Insulate one side of a coil from the steel core of a small motor. The core is 50 mm long and has 12 slots, each shared by two coil sides, so each liner serves half a slot.

Measured from the motor's axis, the half slot is 1.75 mm wide at 13.1 mm and 4.75 mm wide at 24.3 mm, where its bottom is flat. The mouth toward the bore is 1.3 mm wide in each half. A strip 0.25 mm thick may stand on the slot's middle plane.

The core is opened out flat for winding, so wire is laid in from the middle plane. We want 3 mm of creepage past the iron at both ends. The coil works from a 325 V bus, up to 130 °C, and is later filled with epoxy. Every bit of thickness costs copper. The yearly need is 480,000.

Wire arrives from the slot's middle, so the liner can be a trough that is simply open on that side. It needs no flaps to fold over afterwards, and is made in the shape in which it is used.

I form it hot from 0.25 mm polyester film, which suits 130 °C. The bus puts 325 / 0.25 = 1.3 kV/mm across it, a small load for this film. A moulded wall would have to be thicker and would take copper room.

The film covers the back of the tooth's tip, the flank and the slot's bottom. Its two lips open by 2° each, so it comes off the forming rib. The inside corners have a 0.25 mm radius. Both rims stop 0.25 mm short of the middle plane, which leaves 0.125 mm beside the strip. The length is 56 mm: the core plus 3 mm at each end.

The part in OpenSCAD (millimetres):

```openscad
// Slot liner.

$fn = 96;

SLOTS = 12;
SHEETS = 100;
SHEET_T = 0.5;
STACK_L = SHEETS * SHEET_T;
TOOTH_W = 3.4;
TIP_BACK = 13.1;
YOKE_AT = 24.3;
SLOT_MOUTH = 2.6;
HALF_SLOT = 180 / SLOTS;
LINER_T = 0.25;
LINER_R = 0.25;
LINER_DRAFT = 2;
LINER_RIM = 0.25;  // trimmed this far short of the slot's middle, to clear the barrier
CAP_T = 3;
LINER_L = STACK_L + 2 * CAP_T;  // 3 mm of creepage from the coil to the iron at both ends

function xy(p) = [p[0], p[1]];
function unit(v) = v / norm(v);

// The arc of a radius that rounds corner p between its neighbours a and b.
function corner_arc(a, p, b, radius) =
    let (
        u = unit(a - p),
        v = unit(b - p),
        half = acos(u * v) / 2,
        centre = p + unit(u + v) * radius / sin(half),
        from = p + u * radius / tan(half) - centre,
        start = atan2(from[1], from[0]),
        sweep = sign(cross(p - a, b - p)) * (180 - 2 * half),
        steps = ceil($fn * abs(sweep) / 360)
    )
    [for (i = [0 : steps])
        let (t = start + sweep * i / steps)
        centre + radius * [cos(t), sin(t)]];

// A face through corners [x, y] or [x, y, radius].
module rounded(points) {
    n = len(points);
    polygon([
        for (i = [0 : n - 1])
            let (p = points[i])
            each len(p) == 3
                ? corner_arc(xy(points[(i + n - 1) % n]), xy(p), xy(points[(i + 1) % n]), p[2])
                : [p]
    ]);
}

// Where a tooth's flank meets the flat bottom of the slot about +X.
function flank_end(inset) = on_flank(inset, YOKE_AT - inset);

// Where the back of a tooth's tip reaches y, in the slot about +X.
function tip_end(inset, y) = [(TIP_BACK + inset + y * sin(HALF_SLOT)) / cos(HALF_SLOT), y];

// The point of a tooth's flank at x, in the slot about +X.
function on_flank(inset, x) = [x, (TOOTH_W / 2 + inset - x * sin(HALF_SLOT)) / cos(HALF_SLOT)];

// A face of the liner in the lower half of the slot about +X: the lip on the tooth's tip, the flank, the lip on the slot's bottom.
function liner_corners(inset, rim = -LINER_RIM) =
    let (
        lean = tan(LINER_DRAFT),
        mouth = -SLOT_MOUTH / 2,
        root = flank_end(0)[1],
        tip = tip_end(0, mouth)[0] + inset,
        bottom = YOKE_AT - inset
    )
    [
        [tip - lean * (rim - mouth), rim],
        on_flank(inset, tip + lean * LINER_T),
        on_flank(inset, bottom + lean * root),
        [bottom + lean * rim, rim]
    ];

// With its middle at z = 0.
module slot_liner() {
    outer = liner_corners(0);
    inner = liner_corners(LINER_T);
    linear_extrude(height = LINER_L, center = true)
        rounded([
            outer[0],
            [outer[1][0], outer[1][1], LINER_R + LINER_T],
            [outer[2][0], outer[2][1], LINER_R + LINER_T],
            outer[3],
            inner[3],
            [inner[2][0], inner[2][1], LINER_R],
            [inner[1][0], inner[1][1], LINER_R],
            inner[0]
        ]);
}

slot_liner();
```
